- Carries a 1.2 kg pneumatic nipper on a robot's tooling plate.
- Datum: the front pair of M5 tapped holes in the tool's flat top, which is 56 mm wide. The holes are 46 mm apart, with a second pair 60 mm behind. The flat begins 34 mm ahead of the datum.
- The tool must slide at least 25 mm fore and aft, mostly forwards, and then be clamped.
- The robot plate slopes up towards the front at 29 degrees, give or take 5. Its nearest M6 hole is 100 mm ahead of the datum and 46 mm above the flat. Screws stand 30 mm apart in pairs, or in a row at 15 mm pitch.
- A pivot nut, 8 mm across flats, sits 55 mm ahead of the datum, below the flat's level. A socket must reach it from above.
- Load: four times the tool's weight, with its centre of mass about 28 mm below the datum.
- 1,500 a year.

A flat on the tool and a sloping plate ask for two faces with one angle between them, so this is one sheet with one bend. It is 4 mm 5052-H32, laser-cut, bent 32.5 degrees over a 5 mm inside radius, and polished.

The base is 107 x 56 mm. Its outer slots, 5.5 mm wide and 46 mm apart, let the M5 screws travel 28.5 mm; their ends are the stops. Three inner rows of slots carry no screws here.

The arm narrows from 56 to 42 mm. Two 6.5 mm slots 30 mm apart and three holes at 15 mm pitch suit both M6 patterns. A tapered window lies over the pivot nut, so a socket passes through.

The strips beside the window are the weak spot, 25.5 mm wide together. Four times the weight is 47 N; at about 120 mm it gives 5.6 N m, and over 68 mm³ that is 83 MPa, about half of yield.

CAD program (CadQuery, mm):

```python
"""Bracket. The origin lies on the underside of the base, below the bend line."""

from math import radians, tan
import cadquery as cq

SIDE = 56
MOUNT_W = 46
SHEET = 4
BEND_R = 5
BEND_ANGLE = 32.5
BASE_L, BASE_R = 107, 6
SLOT_W, SLOT_ROWS, SLOTS = 5.5, 5, ((6.5, 54), (59, 100))
ARM_L, ARM_TIP_W, ARM_R = 116.5, 42, 3
WINDOW, WINDOW_W, WINDOW_R = (6, 71.5), (29, 22), 2.5
FIX_D, FIX_SLOT, FIX_SPAN = 6.5, (72.5, 112), 30  # for M6 screws
FIX_FIRST, FIX_PITCH, FIX_COUNT = 79, 15, 3
SLOT_PITCH = MOUNT_W / (SLOT_ROWS - 1)
BEND_SETBACK = BEND_R * tan(radians(BEND_ANGLE / 2))


def bracket_base():
    """The base in the flat; x counts from the bend line."""
    base = (
        cq.Workplane("XY", origin=(BEND_SETBACK, 0, 0))
        .box(BASE_L - BEND_SETBACK, SIDE, SHEET, centered=(False, True, False))
        .edges("|Z and >X")
        .fillet(BASE_R)
    )
    for start, end in SLOTS:
        slots = (
            cq.Workplane("XY", origin=((start + end) / 2, 0, 0))
            .rarray(1, SLOT_PITCH, 1, SLOT_ROWS)
            .slot2D(end - start, SLOT_W)
            .extrude(SHEET)
        )
        base = base.cut(slots)
    return base


def bracket_arm():
    """The arm in the flat; it reaches along -x from the bend line."""
    half = [(-x, w / 2) for x, w in zip(WINDOW, WINDOW_W)]
    window = (
        cq.Workplane("XY")
        .polyline(half + [(x, -y) for x, y in half[::-1]])
        .close()
        .extrude(SHEET)
        .edges("|Z")
        .fillet(WINDOW_R)
    )
    fix_slots = (
        cq.Workplane("XY", origin=(-sum(FIX_SLOT) / 2, 0, 0))
        .rarray(1, FIX_SPAN, 1, 2)
        .slot2D(FIX_SLOT[1] - FIX_SLOT[0], FIX_D)
        .extrude(SHEET)
    )
    fix_holes = (
        cq.Workplane("XY")
        .pushPoints([(-FIX_FIRST - k * FIX_PITCH, 0) for k in range(FIX_COUNT)])
        .circle(FIX_D / 2)
        .extrude(SHEET)
    )
    return (
        cq.Workplane("XY")
        .polyline([
            (-BEND_SETBACK, SIDE / 2),
            (-ARM_L, ARM_TIP_W / 2),
            (-ARM_L, -ARM_TIP_W / 2),
            (-BEND_SETBACK, -SIDE / 2),
        ])
        .close()
        .extrude(SHEET)
        .edges("|Z and <X")
        .fillet(ARM_R)
        .cut(window)
        .cut(fix_slots)
        .cut(fix_holes)
    )


bend = (
    cq.Workplane("YZ", origin=(BEND_SETBACK, 0, 0))
    .center(0, SHEET / 2)
    .rect(SIDE, SHEET)
    .revolve(BEND_ANGLE, (0, SHEET / 2 + BEND_R), (1, SHEET / 2 + BEND_R))
)
arm = bracket_arm().rotate((0, 0, SHEET), (0, 1, SHEET), BEND_ANGLE)

result = bracket_base().union(bend).union(arm)
```
